- Turns a cylindrical scrub brush from the end of its shaft. The brush slides on and off along the axis by hand.
- Datum: the inner end face of the shaft's bearing. Distances run from there into the brush.
- Shaft: 15.875 mm, with a 5 mm key 16 mm long centred at 16.6 mm. The shaft ends at 32.1 mm with an M6 thread for a screw and a 22 mm washer.
- The bearing's housing stands 4 mm past the datum. Its retaining ring has lugs that reach in to a diameter of 24.8 mm. The bearing's inner ring is 22 mm across, and the seal round it lies 0.5 mm back.
- The brush's socket runs from 10.6 to 32.6 mm. It is 100.4 mm round, with two flats 84.4 mm apart. A 40 mm hole in its floor takes the washer and the screw's head.
- Torque: 11 N m steady, 28 N m peak, at 500 rpm.
- Constantly wet.
- 800 a year.

The brush has to slide on blind, so the plug fits its socket with 0.4 mm of play and has a 3 mm chamfer at the front, on the round and on both flats. A chamfer on the round only would leave the flats a sharp edge with 0.2 mm of room a side, and the brush would have to be turned to within about half a degree before it goes on. The chamfers on the flats catch it from about 8 degrees either way. The plug is turned from 6061-T6 bar to 100 mm, and two flats are milled 84 mm apart and chamfered. Aluminium machines quickly and can't rust fast in the wet socket.

The flats are 54 mm long, so 28 N m presses their corners with 28 / 0.054 = 520 N. The key is the harder case: 28 / 0.0079 = 3.5 kN on 11 × 2 mm is 160 MPa, still below the alloy's yield.

A neck 23 mm across and 11 mm long passes inside the retaining ring's lugs and rests on the bearing. The end screw clamps the plug against it. The keyway is broached right through and leaves only about 1 mm over it in the neck, but the key's whole straight length lies in the thick disc.

The part in CadQuery (millimetres):

```python
"""Drive plug. It turns about z; the brief's datum lies at z = -49.4, and the brush lies towards -z."""

import cadquery as cq

BRUSH_BORE = 15.9
BEARING_Z = -49.4  # the inner end face of the shaft's first bearing, the brief's datum
PLUG_Z, PLUG_D, PLUG_FLATS = (-82, BEARING_Z), 100, 84
PLUG_CHAMFER = 3  # at the front, on the round and on both flats, so that the brush finds its way on

# DIN 6885: the key's width, and how far from the axis its keyway ends
KEY_WIDTH = 5
KEYWAY_ROOF = BRUSH_BORE / 2 + KEY_WIDTH / 2 - 0.2

NECK_R = 11.5  # the neck bears on the bearing's inner ring only
PLUG = [
    (0, PLUG_Z[0]),
    (PLUG_D / 2 - PLUG_CHAMFER, PLUG_Z[0]),
    (PLUG_D / 2, PLUG_Z[0] + PLUG_CHAMFER),
    (PLUG_D / 2, PLUG_Z[1] - 11),
    (NECK_R, PLUG_Z[1] - 11),
    (NECK_R, PLUG_Z[1]),
    (0, PLUG_Z[1]),
]

front, back = PLUG_Z
flat = PLUG_FLATS / 2

# the two flats
section = [
    (-flat + PLUG_CHAMFER, front),
    (flat - PLUG_CHAMFER, front),
    (flat, front + PLUG_CHAMFER),
    (flat, back),
    (-flat, back),
    (-flat, front + PLUG_CHAMFER),
]
flats = cq.Workplane("YZ").polyline(section).close().extrude(60, both=True)

bore = cq.Workplane("XY", origin=(0, 0, front)).circle(BRUSH_BORE / 2).extrude(back - front)
keyway = cq.Workplane("XY", origin=(0, 0, front)).box(
    KEYWAY_ROOF, KEY_WIDTH, back - front, centered=(False, True, False)
)

result = (
    cq.Workplane("XZ")
    .polyline(PLUG)
    .close()
    .revolve(360, (0, 0, 0), (0, 1, 0))
    .intersect(flats)
    .cut(bore)
    .cut(keyway)
)
```
